- The face of a robot arm that customers bolt tools to. It follows ISO 9409-1-50-4-M6: 63 mm pilot, 31.5 mm recess, four M6 threads on a 50 mm circle from 45°, one 6 mm dowel hole on that circle at 0°.
- z = 0 is the tool face; minus runs into the arm.
- Arm housing: 80 mm recess with its seat at z = −21 and its rim at −18; six M3 threads on 71.5 mm from 30°. Inside the seat it is open, 62 mm across.
- A round circuit board, 50 mm across, is held from behind by three M2.5 screws on a 40 mm circle from 60°. It needs 3 mm of air above it.
- Tools weigh 3 kg; peak tilt is 54 N m. They are changed often.
- Indoor use, 500 a year.

Tools come and go, so the M6 threads wear first. That points to 7075-T6 rather than a softer aluminium, with holes 11 mm deep. At 54 N m the most loaded screw sees about 4 × 54 / (4 × 0.05) = 1.1 kN.

The shape is round, so it is turned from bar, then drilled, tapped and reamed, and anodised against scratches.

A 79.9 mm lip, 4 mm thick, drops into the housing's recess and stands 1 mm above its rim. Six countersunk M3 screws hold it, with nothing standing out beside the tool.

From behind, a 54 mm pocket 7 mm deep takes the board on its spacers, so the electronics add less length. The tool-side recess is 6 mm deep, which leaves 8 mm of floor between the two. The M6 holes stop 3 mm above the pocket, so no chips or liquid reach the board through them. The M2.5 holes go in outside the recess, where the metal is 14 mm thick.

The model, in CadQuery:

```python
"""Tool flange. Here the tool face is at z = 250, not 0; lower z runs into the arm."""

import cadquery as cq

WRIST = 250
CLEAR = 3.4  # for M3
SUNK_HEAD = 2.24  # ISO 10642: head over thread
LEAD_IN = 0.4
EASY = 0.1

DOWEL_DEPTH = 6
TOOL_END = 232

# ISO 9409-1-50-4-M6
D = 63
RECESS, RECESS_DEEP = 31.5, 6
LIP_D, LIP_T = 80, 4
SUNK = 3
POCKET, POCKET_DEEP = 54, 7
THREAD_D, THREAD_CIRCLE, DEEP = 6, 50, 11
SCREW_D, SCREW_CIRCLE = 3, 71.5
BOARD_SCREW_D, BOARD_SCREW_CIRCLE, BOARD_DEEP = 2.5, 40, 7.5

FLANGE_Z = TOOL_END - SUNK
floor = FLANGE_Z + POCKET_DEEP
lip_top = FLANGE_Z + LIP_T
lip_r = (LIP_D - EASY) / 2


def level(z):
    return cq.Workplane("XY", origin=(0, 0, z))


# The outline of (radius, height), with a lead-in on each edge
flange = (
    cq.Workplane("XZ")
    .polyline([
        (0, floor),
        (POCKET / 2, floor),
        (POCKET / 2, FLANGE_Z + LEAD_IN),
        (POCKET / 2 + LEAD_IN, FLANGE_Z),
        (lip_r - LEAD_IN, FLANGE_Z),
        (lip_r, FLANGE_Z + LEAD_IN),
        (lip_r, lip_top - LEAD_IN),
        (lip_r - LEAD_IN, lip_top),
        (D / 2, lip_top),
        (D / 2, WRIST - LEAD_IN),
        (D / 2 - LEAD_IN, WRIST),
        (RECESS / 2 + LEAD_IN, WRIST),
        (RECESS / 2, WRIST - LEAD_IN),
        (RECESS / 2, WRIST - RECESS_DEEP),
        (0, WRIST - RECESS_DEEP),
    ])
    .close()
    .revolve(360, (0, 0), (0, 1))
)

# Threads and dowel in the tool face
flange = (
    flange.copyWorkplane(level(WRIST))
    .polarArray(THREAD_CIRCLE / 2, 45, 360, 4)
    .circle(THREAD_D / 2)
    .cutBlind(-DEEP)
    .copyWorkplane(level(WRIST))
    .pushPoints([(THREAD_CIRCLE / 2, 0)])
    .circle(THREAD_D / 2)
    .cutBlind(-DOWEL_DEPTH)
)

# Holes for countersunk screws whose heads end at the top of the lip
flange = (
    flange.copyWorkplane(level(lip_top))
    .polarArray(SCREW_CIRCLE / 2, 30, 360, 6)
    .cskHole(CLEAR, SUNK_HEAD * SCREW_D, 90)
)

# Board screws, worked from below
flange = (
    flange.copyWorkplane(level(floor))
    .polarArray(BOARD_SCREW_CIRCLE / 2, 60, 360, 3)
    .circle(BOARD_SCREW_D / 2)
    .cutBlind(BOARD_DEEP)
)

result = flange
```
